A plasma cleaner's RF generator slides into the cabinet from behind. Two of these parts lie on the cabinet's steel floor and carry it. Datum: the floor's top, the cabinet's centre line and its front.

- The floor is flat sheet, from 16 to 384 mm behind the front.
- The generator's flat underside lies 20 mm above the floor, from 20 to 362 mm behind the front.
- It is held by one M4 screw from above in each part, 186 mm from the centre line and 355 behind the front. The thread is a press-in nut for a 5.4 mm hole, which needs 2 mm of room below the sheet.
- Sideways room: from the air slots, 149 mm off the centre line, to an earth tab at 236.
- Load: 50 N on each, sliding in and out at service.
- Dry indoor air.
- 200 a year.

The part has to lift a flat box by 20 mm, give it a smooth track and hold one nut. A hat section folded from 1.5 mm steel does all three, and needs only laser cutting and four bends.

The top is 24 mm wide outside and 20 high. It is open below, so the press-in nut has 18.5 mm of room. A foot of 16 mm on each side leaves about 14 mm of flat for spot welds to the floor. The whole is 56 mm wide, from 158 to 214 off the centre line, clear of air slots and earth tab.

At 336 mm long it runs from 32 to 368 mm behind the front. It so carries nearly the whole generator and reaches 13 mm past the screw. It is powder coated together with the floor.

CAD program (OpenSCAD, mm):

```openscad
// Runner. z = 0 is the floor's top; the origin lies 186 from the cabinet's
// centre line and 200 behind its front, and +y points to the rear.

$fn = 96;

M4_CLINCH_HOLE = 5.4;
DEPTH = 400;
MID_Y = DEPTH / 2;
SHEET = 1.5;
RUNNER_W = 24;
RUNNER_H = 20;
RUNNER_FOOT = 16;
RUNNER_L = 336;
BAY_Y = 20;
CASE_D = 325;
CASE_END = BAY_Y + CASE_D;
CASE_SCREW_Y = CASE_END + 10;
eps = 0.1;

function arc(centre, r, from, to, steps = $fn / 4) =
    [for (i = [0 : steps]) let (a = from + (to - from) * i / steps)
        centre + r * [cos(a), sin(a)]];

function flip(points) = [for (p = points) [-p.x, p.y]];

// Continues the right half of a line with its mirror image, from right to left.
function across(half) =
    concat(half, flip([for (i = [len(half) - 1 : -1 : 0]) half[i]]));

// The section of a hat, w wide and h high outside, whose feet lie on y = 0.
// Its bends have the inside radius t.
module hat(w, h, foot, t) {
    low = [w / 2 + t, 2 * t];
    high = [w / 2 - 2 * t, h - 2 * t];
    outside = concat([[w / 2 + foot, t]], arc(low, t, 270, 180), arc(high, 2 * t, 0, 90));
    inside = concat([[w / 2 + foot, 0]], arc(low, 2 * t, 270, 180), arc(high, t, 0, 90));
    polygon(concat(across(outside), flip(across(inside))));
}

module runner() {
    difference() {
        rotate([90, 0, 0])
            linear_extrude(RUNNER_L, center = true)
                hat(RUNNER_W, RUNNER_H, RUNNER_FOOT, SHEET);
        translate([0, CASE_SCREW_Y - MID_Y, -eps])
            cylinder(d = M4_CLINCH_HOLE, h = RUNNER_H + 2 * eps);
    }
}

runner();
```
